Needed: the part that keeps a keyed pinion on the shaft of a robot's base motor. 400 a year.

- The pinion has straight teeth, so there is no steady thrust along the shaft, only vibration and reversals.
- Its bore is 22 mm, opening to 23 mm at the end face. The keyway's corners reach 14.1 mm from the axis.
- The shaft ends 1 mm inside the pinion's end face and has an M6 thread in its centre. The M6 cap screw has a 10 mm head and goes in with thread locker.
- The root circle of the teeth is 49 mm across.
- From the pinion's end face to the floor of the gear room there are 14 mm, for this part and the 6 mm screw head.
- It turns at up to 4,600 rpm in grease.

The screw head is far smaller than the pinion's bore, so something must bridge the two. A plain disc does it, turned and parted from free-cutting steel bar, since the load is small.

The outside is 32 mm. The rim that meets the pinion has a 0.3 mm chamfer, so the face reaches a radius of 15.7 mm. That is 1.6 mm past the keyway's corners, so the disc bears on the pinion all round and also shuts in the key. It stays well inside the 49 mm root circle.

The hole is 6.6 mm for the M6 screw. At 3 mm thick, the disc and the screw head take 9 of the 14 mm available.

Because the shaft ends 1 mm short, the disc presses on the pinion and not on the shaft. It spans a 23 mm mouth, and a fully tightened M6 would dish it. The screw is therefore only made snug, and the thread locker holds it.

The part in OpenSCAD (millimetres):

```openscad
// Pinion washer.

$fn = 96;

clear = 6.6;  // M6, ISO 273 medium
d = 32;
length = 3;
chamfer = 0.3;
eps = 0.01;

// A ring with a chamfer on the face that leaves the lathe first.
module plain(d, bore, length) {
    difference() {
        union() {
            cylinder(d = d, h = length - chamfer);
            translate([0, 0, length - chamfer])
                cylinder(d1 = d, d2 = d - 2 * chamfer, h = chamfer);
        }
        translate([0, 0, -eps])
            cylinder(d = bore, h = length + 2 * eps);
    }
}

plain(d, clear, length);
```
